Where a motor's 7 mm power cable leaves its plastic hood, the gap round the jacket must be closed against water jets, and against liquid resin that is later poured into the hood from the other side. Taking the cable's axis and the inner face of the hood's wall as datums, the hole is 8.4 mm across and about 1.5 mm deep; inside, the roof is 4.3 mm above the axis and flat for 11.4 mm, the floor 5 mm below, and a metal ring on the cable stands 0.8 mm behind the wall. Oil mist is likely, and 60,000 are needed a year.

Only a soft part can seal on both jacket and hole, and oil mist calls for nitrile rubber. It is pressed in a simple two-part mould that opens at the flange.

The bore is 6.5 mm, so the cable stretches it by 0.5. The neck is moulded at 8.45 mm, almost the hole's own size, and goes in easily while it is empty. Once the 7 mm cable is through, the neck would swell to about 8.8 mm in the open; the 8.4 mm hole holds it back, and that squeeze makes the seal. No clamp is needed.

A flange 0.8 mm thick fills the space between wall and metal ring, so the bush can't be pulled out through the hole, and the resin meets a closed face. At 11.4 × 8.6 mm it fits under the flat of the roof. The neck is 1.3 mm long and ends about level with the hood's outer face.

The part in OpenSCAD (millimetres):

```openscad
// Power bush. The cable squeezes its neck in the hood's hole, and its flange lies inside; z is the cable's way and y is up. z = 0 is the flange's face at the metal ring, so the inner face of the hood's wall lies at z = 0.8.

$fn = 96;

HOOD_H = 12;
ROOF_W = 11.4;
ROOF_T = 1.3;
POWER_CABLE_D = 7;
POWER_CABLE_H = 6.4;
HOOD_HOLE = 8.4;
POWER_BUSH_L = 0.8;
POWER_NECK_L = 1.3;
// the bore is so much under the cable, and the neck so much over the hole
BUSH_GRIP = 0.5;
NECK_GRIP = 0.05;
eps = 0.01;

module rounded_rectangle(w, h, r) {
    offset(r = r)
        square([w - 2 * r, h - 2 * r], center = true);
}

difference() {
    union() {
        linear_extrude(POWER_BUSH_L)
            rounded_rectangle(ROOF_W, 2 * (HOOD_H - ROOF_T - POWER_CABLE_H), 1);
        cylinder(d = HOOD_HOLE + NECK_GRIP, h = POWER_BUSH_L + POWER_NECK_L);
    }
    translate([0, 0, -eps])
        cylinder(d = POWER_CABLE_D - BUSH_GRIP, h = POWER_BUSH_L + POWER_NECK_L + 2 * eps);
}
```
